- Job: carry air from a metal distribution bar into a short soft tube, one for each finger of a glove.
- Datum, the bar's face. The port is M5 × 0.8, tapped 8.8 mm deep. It has a 90 deg countersink, 7 mm across at the face, and a 5.3 mm counterbore down to 2.6 mm.
- A 5 mm air gallery crosses the port between 5.5 and 10.5 mm deep, and must stay open.
- An O-ring, 3.5 × 1 mm, seals in the counterbore.
- The tube is 6 mm outside, 4 mm inside and 9 mm long. Another stem fills its far 4.3 mm.
- Ports are 20 mm apart, and the part can be reached only from the front. The ports fan out: the inner two lean 4 deg from square to the face, and the outer two 12 deg. Each one's countersink and counterbore lean with it, and their sizes hold on its axis.
- Load: the tube pushes on it with 7.7 N. Air is at -40 to +60 kPa.
- Number: 1,600 a year.

Everything here is round about one axis, with a thread and a fine barb, so it is turned from free-cutting C360 brass and nickel plated.

From the face inward, a 90 degree cone seats in the countersink and centres the part. Behind it a relief, 3.8 mm across and 1.5 mm long, holds the O-ring. In the 5.3 mm counterbore the ring has 0.75 mm of room, a squeeze of a quarter. The M5 stud ends 7.5 mm deep, which leaves about 2.8 mm of the gallery open beneath it at the outer ports, where it leans most.

Outside, a 10 mm collar ends 2.2 mm from the face and gives the 6 mm tube a full stop for its 7.7 N. Its back rim stands 1.5 mm out, so it clears the face at the outer ports too, where the 12 degree lean brings the face 1.1 mm up at the rim. The barb is 4.3 mm long with a 4.8 mm crest, so it grips the 4 mm bore and leaves 0.4 mm to the other stem.

Only the front can be reached, so a 2 mm hexagon, 4 mm deep, is broached in the nose. Its corners lie inside the 2.4 mm bore behind it, so the broach cuts through cleanly. The wall at the relief is 0.7 mm.

CAD program (FreeCAD, mm):

```python
"""Port barb."""

import math

import FreeCAD as App
import Part
from FreeCAD import Vector


class Barb:
    def __init__(self, shank, crest, nose, length, cone, bore):
        self.shank, self.crest, self.nose = shank, crest, nose
        self.length, self.cone, self.bore = length, cone, bore


M5 = 5
PORT_SEAT = 7
FEED_BARB = Barb(4.2, 4.8, 3.8, 4.3, 2.3, 2.4)  # for polyurethane tube 6 x 4
COLLAR_D, COLLAR_OUT = 10, 2.2
STUD_L, THREAD_END, RELIEF_D, RELIEF_W = 7.5, -2.6, 3.8, 1.5
KEY_AF, KEY_L = 2, 4


def barb_profile(barb, foot):
    """Radius and place along a barb, from its foot to its nose."""
    crest = foot + barb.length - barb.cone
    return [(barb.shank / 2, foot), (barb.shank / 2, crest), (barb.crest / 2, crest), (barb.nose / 2, foot + barb.length)]


def port_barb_profile():
    """Radius and height, from the stud's end to the stem's. The cone's gauge circle lies at z = 0."""
    foot, cone = THREAD_END + RELIEF_W, (COLLAR_D - PORT_SEAT) / 2
    return [(M5 / 2 - 0.6, -STUD_L), (M5 / 2, 0.6 - STUD_L), (M5 / 2, THREAD_END), (RELIEF_D / 2, THREAD_END), (RELIEF_D / 2, foot),
            (PORT_SEAT / 2 + foot, foot), (COLLAR_D / 2, cone), (COLLAR_D / 2, COLLAR_OUT - 0.3), (COLLAR_D / 2 - 0.3, COLLAR_OUT),
            *barb_profile(FEED_BARB, COLLAR_OUT)]


top, bore = COLLAR_OUT + FEED_BARB.length, FEED_BARB.bore / 2
profile = [(bore, -STUD_L), *port_barb_profile(), (0, top), (0, top - KEY_L), (bore, top - KEY_L), (bore, -STUD_L)]
face = Part.Face(Part.makePolygon([Vector(r, 0, z) for r, z in profile]))
body = face.revolve(Vector(0, 0, 0), Vector(0, 0, 1), 360)

key_r = KEY_AF / 2 / math.cos(math.pi / 6)
corners = [Vector(key_r * math.cos(i * math.pi / 3), key_r * math.sin(i * math.pi / 3), top) for i in range(6)]
key = Part.Face(Part.makePolygon(corners + corners[:1])).extrude(Vector(0, 0, -KEY_L))

result = body.cut(key)
Part.show(result)
```
